Round the mouth of a fan cannon lies a hollow ring full of water that feeds mist nozzles. This part is the wall that closes it at the front. All diameters are about the cannon's axis.

- Inner wall: a stainless band, 600.2 mm outside, which the part surrounds and is joined to.
- Outer wall: a stainless jacket, 640 mm inside and 4 mm thick, which will be cut to butt against the part's rear face.
- The ring slides into the cannon through a 672 mm opening; the part should cover the gap that remains.
- Water at 10 bar, up to 14 when the relief valve opens.
- Always wet, with knocks from rubble. One per cannon, 40 a year.

Flat, round and welded on two circles: this is a laser-cut washer of 304, the same steel as the walls it joins, so it needs no paint inside.

The bore is 600.5 mm, which leaves 0.15 mm all round the band for welding. The outside is 671 mm. It passes the 672 mm opening with half a millimetre to spare and hides the gap between jacket and barrel. It also gives the jacket a ledge for its weld.

Pressure acts on the strip between the walls, 20 mm wide. Held at both edges, a 6 mm plate at 1.4 MPa sees 1.4 x 20 x 20 / (2 x 6 x 6) = 8 MPa. Half the thickness would still hold the water. I keep 6 mm because of the knocks.

The part in FreeCAD (millimetres):

```python
"""Ring face."""

import FreeCAD as App
import Part
from FreeCAD import Vector

WELD_GAP = 0.15
DUCT_R = 280
ROWS = 5
ROW_T = 5
ROW_R = [DUCT_R - 0.5 + (ROW_T + WELD_GAP) * (ROWS - 1 - k) for k in range(ROWS)]
RING_FACE_R = 335.5
RING_T = 6

inner = ROW_R[0] + WELD_GAP
outer = RING_FACE_R
t = RING_T

part = Part.makeCylinder(outer, t).cut(Part.makeCylinder(inner, t + 2, Vector(0, 0, -1)))

result = part
Part.show(result)
```
